Running at 2,770 rpm on a fixed, ground 2.00 mm steel pin, this small greased pinion of a servo takes its drive from a 1.0 mm thick wheel mounted on it at z = 0 to 1.0 mm, and turns a 48-tooth wheel (module 0.3, shift -0.45) on 9.0 mm centres at z = 1.4 to 2.6, at 4:1 and with 33 N at stall. A fixed brass face at z = 0 and the foot of a bronze sleeve at z = 2.9 hold it endwise; the sleeve can rise by 0.15 mm. The shop can't grind bores smaller than 3 mm, and makes 50,000 a year.

The bore settles the material. It has to run closely on a 2 mm pin, and hardening after cutting would move it where no grinding can correct it. I therefore take 42CrMo4 bar, already tempered to 350 HB, and turn, ream and hob it as bought. I estimate about 1,400 MPa on the flanks at stall, below the 1,600 at which this steel yields, though steady running near stall would wear it out.

Twelve teeth of module 0.3 give the ratio. A shift of +0.45 lifts the root circle to 3.12 mm, which leaves 0.55 mm of steel round the 2.02 mm bore. Without it there would be 0.42.

The pinion is 2.9 mm long and fills the space between the two thrust faces when the sleeve is down. The 0.15 mm that the sleeve can rise is the end play. Over the first 1.0 mm its teeth are turned down to 3.8 mm. They key the drive wheel there, and the full teeth above form its stop.

The part in build123d (millimetres):

```python
"""First pinion."""

import math
from build123d import *

first_pinion = (0.3, 12, 0.45, 0.02)
pressure_angle = 20
wheel_gap = 0.4
standoff = 0.1
first_z = 15.7
first_t = 1.0
second_t = 1.2
small_stub_d = 3.8
middle_pin_d = 2.0
running_play = 0.02
lead_in = 0.15
bore_lead_in = 0.1


def pitch_r(gear):
    return gear[0] * gear[1] / 2


def tip_r(gear):
    return pitch_r(gear) + gear[0] * (1 + gear[2])


second_z = output_z = first_z + first_t + wheel_gap
third_pinion_z = second_z + second_t + wheel_gap
sleeve_z = third_pinion_z - standoff
first_pinion_h = sleeve_z - first_z


def polar(r, angle):
    return r * math.cos(angle), r * math.sin(angle)


def gear_plan(gear, cut_to=None):
    """Involute teeth with rounded roots, one tooth on +x; cut_to is a diameter that they are turned down to."""
    module, teeth, shift, backlash = gear
    pitch, pressure = pitch_r(gear), math.radians(pressure_angle)
    base, root, tip = pitch * math.cos(pressure), pitch - module * (1.25 - shift), cut_to / 2 if cut_to else tip_r(gear)
    involute = lambda a: math.tan(a) - a
    at_base = (module * (math.pi / 2 + 2 * shift * math.tan(pressure)) - backlash) / (2 * pitch) + involute(pressure)
    half = lambda r: at_base - involute(math.acos(min(base / r, 1)))
    foot, step = root + 0.2 * module, 2 * math.pi / teeth
    radii = [foot + (tip - foot) * k / 4 for k in range(5)]
    with BuildSketch() as plan:
        with BuildLine():
            for middle in (k * step for k in range(teeth)):
                Spline(*[polar(r, middle - half(r)) for r in radii])
                ThreePointArc(polar(tip, middle - half(tip)), polar(tip, middle), polar(tip, middle + half(tip)))
                Spline(*[polar(r, middle + half(r)) for r in reversed(radii)])
                ThreePointArc(polar(foot, middle + half(foot)), polar(root, middle + step / 2), polar(foot, middle + step - half(foot)))
        make_face()
    return plan.sketch


def turned(*points):
    """A half section through (radius, z) points, to be revolved about z."""
    with BuildSketch(Plane.XZ) as section:
        Polygon(*points, align=None)
    return section.sketch


def bore_section(bore_d, height):
    """A through bore with a lead-in at each end."""
    r = bore_d / 2
    return turned((0, 0), (r + bore_lead_in, 0), (r, bore_lead_in), (r, height - bore_lead_in), (r + bore_lead_in, height), (0, height))


def stub_section(stub_d, stub_l, end=0, way=1):
    """What is turned off a pinion's teeth where its wheel sits."""
    return turned((stub_d / 2 - lead_in, end), (stub_d / 2, end + way * lead_in), (stub_d / 2, end + way * stub_l), (stub_d, end + way * stub_l), (stub_d, end))


with BuildPart() as pinion:
    extrude(gear_plan(first_pinion), first_pinion_h)
    revolve(stub_section(small_stub_d, first_t), mode=Mode.SUBTRACT)
    revolve(bore_section(middle_pin_d + running_play, first_pinion_h), mode=Mode.SUBTRACT)

result = pinion.part
```
